Job: close the underside of a motor pod on a spraying drone, and cool the speed controller inside it. The controller carries 53 A in loaded hover and 145 A for seconds.

Take z = 0 at the pod's lower rim, on the rotor's axis, with x away from the arm. The rim is a 60.5 mm radius whose tangents run to a flat at x = -60.5, about 65 mm wide before its corners are rounded to 8.5 mm. Its inside stands at 59.2 mm radius and closes by 1° upward. The pod has 3.4 mm side holes at y = ± its wall, z = 22.

The controller is 70 mm in x by 48 mm in y, flat underneath and bedded in heat paste, with M3 lugs at x = ±41 whose undersides are 5 mm up.

Below, customers may clamp a nozzle on a round stub, 34 mm nominal and 43 mm long, on the axis. The pods lean with their arms, 2° at the front and 5° at the rear, and the arm's side is the low one. Water that gets in must run out. Chemical mist, daily hosing. 4,000 a year.

Heat has to leave through this piece, and it carries a hollow stub, posts and bosses. Die-cast A380 gives all of that in one shot, with powder coat against the mist.

The plate is 1.6 mm thick and flush with the pod. A 2.5 mm high spigot, 0.4 mm inside the pod's wall, locates it. Two posts reach up to the side holes and are tapped M3, so no screw head hangs underneath. Two 5 mm bosses take the controller's lugs and hold its base on the plate. The spigot has 1° of draft on both faces, so its gap to the pod's wall stays the same all the way up, and 0.08 mm of powder coat on it and on the wall leaves 0.24 mm. A straight spigot 0.2 mm inside the wall would drag in the die, and the coat would fill the 0.16 mm left at its top. The posts' outer faces need room for the coat too, and stand 0.45 mm inside the wall at their middle.

The stub is cored from above to a wall of about 1.6 mm, and so are two smaller lugs beside it, 17 mm across and 12 mm long. Their openings leave about 2,400 mm² of the controller's base in contact, so its temperature needs a test. A web joins the three. A nozzle clamp like those on the boom is 26 mm wide. Lugs and web 32 mm long would leave only the stub's lowest 11 mm free all round; at 12 mm they leave 31 mm, once the rubber cap, which covers the last 6 mm, is pulled off. That takes about 1,500 mm² off the cooling surface, so the temperature must be tested with the short lugs.

Each cup would hold water, so each has an 8 mm drain in the middle of its floor. Surface tension holds about 7 mm of still water over a 3 mm hole, but under 1 mm over an 8 mm one; with the pod's lean, at most about 2 mm then stays. The rubber cap on the stub has a hole of only about 4 mm under the drain. The cap's designer is asked to open it to 9 mm; until then the stub holds more water than that. The plate needs a drain of its own: the lugs' openings lie about 50 mm uphill of the spigot on the arm's side, where water would stand 1.7 mm deep in the front pods and 2.5 mm in the rear ones. A further 8 mm drain goes through the plate at x = -52, y = 0, about 1 mm from the spigot, and at most about 1 mm of water stays there.

The part in FreeCAD (millimetres):

```python
"""Pod cover."""

import math
import FreeCAD as App
import Part
from FreeCAD import Vector

SIDES = (1, -1)
POD_R = 61
POD_BOTTOM = -28
POD_WALL = 1.8
POD_NECK = 33
POD_SCREW_Z = -6
COVER_T = 1.6
SPIGOT_H = 2.5
SPIGOT_GAP = 0.4  # leaves room for powder coat on both faces
STUB_D = 34
STUB_L = 43
LUG_D = 17
LUG_L = 12  # leaves 31 mm of the stub free for a nozzle clamp
LUG_Y = 25
DRAIN_D = 8  # surface tension would hold water over a smaller hole
DRAIN_X = -52  # the plate's own drain, on its low side
ESC_SCREW_X = 41
ESC_BOSS_H = 5
Y = Vector(0, 1, 0)
Z = Vector(0, 0, 1)


def sin(angle):
    return math.sin(math.radians(angle))


def cos(angle):
    return math.cos(math.radians(angle))


def tan(angle):
    return math.tan(math.radians(angle))


def rod(start, end, d, d_end):
    start, end = Vector(*start), Vector(*end)
    return Part.makeCone(d / 2, d_end / 2, (end - start).Length, start, end - start)


def rounded(corners, z):
    """A closed outline of arcs (x, y, radius, start angle, end angle), joined by lines."""
    arcs = []
    for x, y, r, start, end in corners:
        arcs.append(Part.Arc(*(Vector(x + r * cos(a), y + r * sin(a), z) for a in (start, (start + end) / 2, end))))
    edges = []
    for here, after in zip(arcs, arcs[1:] + arcs[:1]):
        edges += [here.toShape(), Part.LineSegment(here.EndPoint, after.StartPoint).toShape()]
    return Part.Wire(edges)


def drafted(plan, inset, z, height, taper=1):
    """A solid that starts from a plan at z and narrows along its height."""
    return Part.makeLoft([plan(inset, z), plan(inset + abs(height) * tan(taper), z + height)], True, True)


def pod_plan(inset, z):
    """Round, but drawn out to a flat where the tube meets it."""
    turn = 2 * math.degrees(math.atan(POD_NECK / POD_R))
    x, y = 9 - POD_R, (POD_R - 9) * POD_NECK / POD_R
    return rounded([(0, 0, POD_R - inset, turn - 180, 180 - turn),
                    (x, y, 9 - inset, 180 - turn, 180),
                    (x, -y, 9 - inset, 180, 180 + turn)], z)


POST_Y = POD_R - POD_WALL - 0.75


def post(s):
    def plan(inset, z):
        x, y, r = 8 / 2 - 1, 6.6 / 2 - 1, 1 - inset
        middle = s * (POST_Y - 3)
        return rounded([(x, middle + y, r, 0, 90), (-x, middle + y, r, 90, 180),
                        (-x, middle - y, r, 180, 270), (x, middle - y, r, 270, 360)], z)

    return drafted(plan, 0, POD_BOTTOM, POD_SCREW_Z + 5 - POD_BOTTOM)


def web_plan(inset, z):
    x, y = 10 / 2 - inset, LUG_Y - inset
    return Part.makePolygon([Vector(-x, -y, z), Vector(x, -y, z), Vector(x, y, z), Vector(-x, y, z), Vector(-x, -y, z)])


def drilled(at, along, d, depth):
    lead = 1
    return Part.makeCylinder(d / 2, depth + lead, Vector(*at) - along * lead, along)


def pod_cover_holes():
    top = POD_BOTTOM + ESC_BOSS_H
    holes = []
    for s in SIDES:
        holes.append(drilled((0, s * (POST_Y - 0.1), POD_SCREW_Z), Y * -s, 3, 7))
        holes.append(drilled((s * ESC_SCREW_X, 0, top), Z * -1, 3, ESC_BOSS_H + COVER_T + 1))
    # drains
    for x, y, length in ((0, 0, STUB_L), (0, LUG_Y, LUG_L), (0, -LUG_Y, LUG_L), (DRAIN_X, 0, 0)):
        holes.append(drilled((x, y, POD_BOTTOM - COVER_T - length), Z, DRAIN_D, COVER_T + 2))
    return holes


def stub_cups(wall):
    low = POD_BOTTOM - COVER_T
    top = POD_BOTTOM if wall else low + 1
    cups = [(0, STUB_D, STUB_L), *((s * LUG_Y, LUG_D, LUG_L) for s in SIDES)]
    return [rod((0, y, low - l + wall), (0, y, top), d - 2 * wall - 1.2, d - 2 * wall + 1.4) for y, d, l in cups]


def make_pod_cover():
    """Closes the pod and cools the speed controller; the stub under it is the mount for an optional nozzle, and the lugs beside it and a hole on the arm's side drain the pod.
    Here z = 0 is the arm tube's axis, 28 mm above the pod's lower rim."""
    cover = drafted(pod_plan, 0.5, POD_BOTTOM, -COVER_T)
    # spigot, with draft on both faces, then posts and bosses
    spigot = drafted(pod_plan, POD_WALL + SPIGOT_GAP, POD_BOTTOM, SPIGOT_H)
    spigot = spigot.cut(drafted(pod_plan, POD_WALL + SPIGOT_GAP + COVER_T, POD_BOTTOM + SPIGOT_H, -SPIGOT_H))
    cover = cover.fuse(spigot).removeSplitter()
    added = []
    for s in SIDES:
        added.append(post(s))
        added.append(rod((s * ESC_SCREW_X, 0, POD_BOTTOM), (s * ESC_SCREW_X, 0, POD_BOTTOM + ESC_BOSS_H), 7.4, 7))
    cover = cover.multiFuse(added).removeSplitter()
    web = drafted(web_plan, 0, POD_BOTTOM - COVER_T, -LUG_L, taper=1.5)
    cover = cover.multiFuse(stub_cups(0)).fuse(web).removeSplitter()
    for tool in stub_cups(COVER_T) + pod_cover_holes():
        cover = cover.cut(tool)
    return cover.removeSplitter()


result = make_pod_cover()
Part.show(result)
```
